- Job: front half of a tube reader's case. It carries the tube block and takes the lid's landing.
- Datum: x = 0 in the middle, y = 0 at the seam and negative to the front, z = 0 at the bench.
- Lid: 100 x 50 mm outside, lands at z = 86; its rim hangs to z = 84.8 and is 97.8 x 47.8 mm inside.
- Tube block: 76 x 20 mm, passes up through the deck. Foam round it, free top at z = 84.3, must be pressed to 83.7 as the shells close along y.
- Block's ears: at x = ±42.3, z = 73.5, each with a 5.1 mm bore, 1.5 mm deep, in a front face at y = -10. Either may bring 44 N down.
- Rear half: screw towers end at y = -7, at the ears and at x = ±42.3, z = 9.5; 2.2 mm screws. Inside its edge at the seam runs a rebate 1.2 mm wide and 1.7 mm deep.
- Two magnets, 20 x 5 x 5 mm, at x = ±25, y = -15.9, undersides at z = 78.4.
- Two M3 nuts on the floor at x = ±25, y = 0.
- Two rubber feet under the floor, 9.5 mm across and 0.8 mm thick, at x = ±38, y = -19.
- Yearly need: 1,500.

Everything inside it arrives along y, so the shell can be an open-and-shut moulding in PC-ABS, with 2.3 mm walls and 0.5° of draft.

Four bosses, 4.8 mm across with 1.8 mm pilots, grow from the front wall and are ribbed to the sides. The upper pair ends at y = -8.5 and so enters the ears' bores by 1.5 mm: the block hangs on the bosses, not on the screws. At 44 N the bearing pressure is 44 / (4.8 x 1.5) = 6.1 MPa.

The deck slides sideways over foam that stands 0.6 mm too high, so the window's lower edge is bevelled to ride up on it. Beside the window the foam, which reaches x = ±44.5, first meets the tongue's end at z = 83.7 and stands 0.6 mm above it; a square end would push the foam back instead of pressing it down. So the lower edge of that end has a bevel of 0.7 mm at 45° from the window out to x = ±45, which leaves the tongue's tip 0.4 mm thick there. Above, the deck is stepped in by 1.4 mm, which leaves the lid's rim 0.3 mm.

A tongue 1.1 mm thick reaches 1.5 mm past the seam into the rear half. The magnets slide into troughs under the deck that open to the rear, and half-cages on the floor trap the nuts once the case is shut.

The model, in build123d:

```python
"""Front shell."""

from math import radians, tan
from build123d import *

DRAFT = 0.5  # on the walls of shells and lid
SLOPE = tan(radians(DRAFT))
Y = (0, 1, 0)
UP = (Align.CENTER, Align.CENTER, Align.MIN)
FRONT, REAR = -1, 1
WIDTH, DEPTH, CORNER, WALL = 100, 50, 3.5, 2.3
FOOT_T = 0.8
FOOT_Y = 19
BASE = FOOT_T - FOOT_Y * SLOPE
LEDGE, DECK, STEP = 84.5, 86, 1.4
SEAM = 0.2
LAP = 1.5
LAP_T = 1.1
RIB, BURY = 1.2, 0.3  # ribs and bosses begin inside the wall
SCREW_X, SCREW_LOW, SCREW_HIGH = 42.3, 9.5, 73.5
TOWER_END = -7
BOSS_D = 4.8
PILOT = 1.8
NUT_X, NUT_AF, NUT_T, NUT_HOLE = 25, 5.5, 2.4, 3.4  # M3, for screws from below
MAGNET_L = 20
MAGNET_W = 5
MAGNET_X = 25
DECK_MAGNET_Y = -15.9
DECK_MAGNET_Z = 78.4
CATCHES = (-MAGNET_X, MAGNET_X)
BLOCK_L = 76
BLOCK_W = 20
BLOCK_R = 3
WINDOW_PLAY = 0.2
EAR_PILOT_L = 1.5
SQUEEZED = 0.7  # what is left of a foam gasket's thickness
DECK_GASKET_T = 2
FLANGE_TOP = DECK - WALL - SQUEEZED * DECK_GASKET_T
LEAD_IN, LEAD_IN_X = 0.7, 45  # the gasket stands 0.6 too high and reaches x = 44.5


def section(y):
    """Parallel to the seam, with x to the right and z up; its normal points to the front."""
    return Plane.XZ.offset(-y)


def tub(side, width, low, high, depth, corner=0, start=0):
    """A drafted block from the seam toward one wall, with rounded upright corners."""
    with BuildPart() as block:
        with BuildSketch(section(side * start)), Locations((0, (low + high) / 2)):
            Rectangle(width, high - low)
        extrude(amount=depth - start, dir=(0, side, 0), taper=DRAFT)
        if corner:
            far = block.faces().sort_by(Axis.Y)[-1 if side == REAR else 0]
            fillet(far.edges().filter_by(Axis.Z), corner)
    return block.part


def shell_outside(side):
    with BuildPart() as outside:
        for inset, low, high, edge in ((0, BASE, LEDGE, 1.2), (STEP, LEDGE - WALL, DECK, 0.6)):
            block = tub(side, WIDTH - 2 * inset, low, high, DEPTH / 2 - inset, CORNER - inset)
            flats = block.faces().sort_by(Axis.Z)
            add(block.fillet(edge, [e for f in (flats[0], flats[-1]) for e in f.edges() if abs(e.center().Y) > 1]))
    return outside.part


def room_outline(more=0):
    with BuildSketch() as outline:
        with Locations((0, (BASE + DECK) / 2)):
            Rectangle(WIDTH - 2 * (WALL - more), DECK - BASE - 2 * (WALL - more))
        fillet(outline.vertices().group_by(Axis.Y)[-1], 3 + more)
        fillet(outline.vertices().group_by(Axis.Y)[0], 1.2 + more)
    return outline.sketch


def shell_room(side):
    with BuildPart() as room:
        with BuildSketch(section(0)):
            add(room_outline())
        extrude(amount=DEPTH / 2 - WALL, dir=(0, side, 0), taper=DRAFT)
        fillet(room.faces().sort_by(Axis.Y)[-1 if side == REAR else 0].edges(), 0.8)
    return room.part


def nut_cage(side):
    """A channel on the floor that traps half of a nut."""
    floor = BASE + WALL
    with BuildPart() as cage:
        with BuildSketch(section(side * (DEPTH / 2 - WALL / 2))), Locations((0, floor + NUT_T / 2 + 0.7)):
            Rectangle(NUT_AF + 2 * RIB + 0.4, NUT_T + 2.4)
        extrude(amount=DEPTH / 2 - WALL / 2 - side * LAP, dir=(0, -side, 0), taper=DRAFT)
        add(tub(side, 3.4, floor - 0.8, floor + NUT_T + 0.2, DEPTH / 2 - WALL, start=-LAP), mode=Mode.SUBTRACT)
        with Locations((0, 0, floor)):
            Box(NUT_AF + 0.2, 4.8, NUT_T + 0.2, align=UP, mode=Mode.SUBTRACT)
    return cage.part


def post(side, x, z, d, end, tied=True):
    """A drafted boss from the front or rear wall to y = end, tied to the side wall by a rib."""
    root = side * (DEPTH / 2 - WALL + BURY)
    length = abs(end - root)
    with BuildPart() as boss:
        with BuildSketch(section(root)), Locations((x, z)):
            Circle(d / 2 + length * SLOPE)
        extrude(amount=length, dir=(0, -side, 0), taper=DRAFT)
        if tied:
            reach = WIDTH / 2 - WALL + BURY - abs(x)
            with BuildSketch(section(root)), Locations((x + reach / 2 * x / abs(x), z)):
                Rectangle(reach, RIB + 0.2)
            extrude(amount=min(length, abs(root) - LAP) - WALL, dir=(0, -side, 0), taper=DRAFT)
    return boss.part


def deck_window(side):
    return tub(side, BLOCK_L + 2 * WINDOW_PLAY, DECK - WALL - 0.5, DECK + 1, BLOCK_W / 2 + WINDOW_PLAY, BLOCK_R + WINDOW_PLAY, -2 * LAP)


def window_lead_in(side):
    """Lets the deck's edge ride up on its gasket."""
    with BuildPart() as ramp:
        with BuildSketch(Plane.XY.offset(FLANGE_TOP + DECK_GASKET_T + 0.2)):
            RectangleRounded(BLOCK_L, BLOCK_W, BLOCK_R)
        extrude(amount=DECK_GASKET_T, dir=(0, side, -1))
    return ramp.part


def tongue_lead_in():
    """Lets the tongue's end ride up on the gasket beside the window."""
    roof = DECK - WALL
    with BuildPart() as ramp:
        with BuildSketch(Plane.YZ):
            Polygon((LAP - 2 * LEAD_IN, roof - LEAD_IN), (LAP + LEAD_IN, roof - LEAD_IN), (LAP + LEAD_IN, roof + 2 * LEAD_IN), align=None)
        extrude(amount=LEAD_IN_X, both=True)
    return ramp.part


def magnet_pocket():
    """A trough under the deck, open toward the block's flange and cored behind."""
    mouth, floor = MAGNET_W / 2 + DECK_MAGNET_Y + 0.1, DECK_MAGNET_Z - 0.1
    with BuildPart() as pocket:
        with BuildSketch(section(WALL / 2 - DEPTH / 2)), Locations((0, floor - RIB)):
            Rectangle(MAGNET_L + 2 * RIB + 0.5, LEDGE - 0.3 - floor + RIB, align=(Align.CENTER, Align.MIN))
        extrude(amount=DEPTH / 2 - WALL / 2 + mouth, dir=Y, taper=DRAFT)
        add(tub(FRONT, MAGNET_L + 0.3, floor, DECK, MAGNET_W / 2 - DECK_MAGNET_Y, start=-mouth), mode=Mode.SUBTRACT)
        add(tub(FRONT, MAGNET_L - 1.5, floor + 0.2, DECK, DEPTH / 2, start=-mouth), mode=Mode.SUBTRACT)
    return pocket.part


def nut_slot(side):
    """Half of the hole under a nut, open to the seam."""
    with BuildPart() as slot:
        with BuildSketch(), Locations((0, -side * LAP)):
            SlotCenterToCenter(2 * LAP, NUT_HOLE, rotation=90)
        extrude(amount=SCREW_LOW)
    return slot.part


with BuildPart() as shell:
    add(shell_outside(FRONT))
    split(bisect_by=section(-SEAM))
    with BuildSketch(section(-SEAM)):
        add(room_outline(LAP_T))
    extrude(amount=-(SEAM + LAP))
    add(shell_room(FRONT), mode=Mode.SUBTRACT)
    with BuildSketch(section(0)):
        add(room_outline())
    extrude(amount=-LAP, mode=Mode.SUBTRACT)
    add([deck_window(FRONT), window_lead_in(FRONT), tongue_lead_in()], mode=Mode.SUBTRACT)
    with Locations((-NUT_X, 0), (NUT_X, 0)):
        add(nut_cage(FRONT))
        add(nut_slot(FRONT), mode=Mode.SUBTRACT)
    for x in (-SCREW_X, SCREW_X):
        for z, end in ((SCREW_LOW, TOWER_END), (SCREW_HIGH, EAR_PILOT_L - BLOCK_W / 2)):
            add(post(FRONT, x, z, BOSS_D, end))
            with BuildSketch(section(end)), Locations((x, z)):
                Circle(PILOT / 2)
            extrude(amount=DEPTH / 2 - WALL + end, taper=DRAFT, mode=Mode.SUBTRACT)
    with Locations(*[(x, 0) for x in CATCHES]):
        add(magnet_pocket())

result = shell.part
```
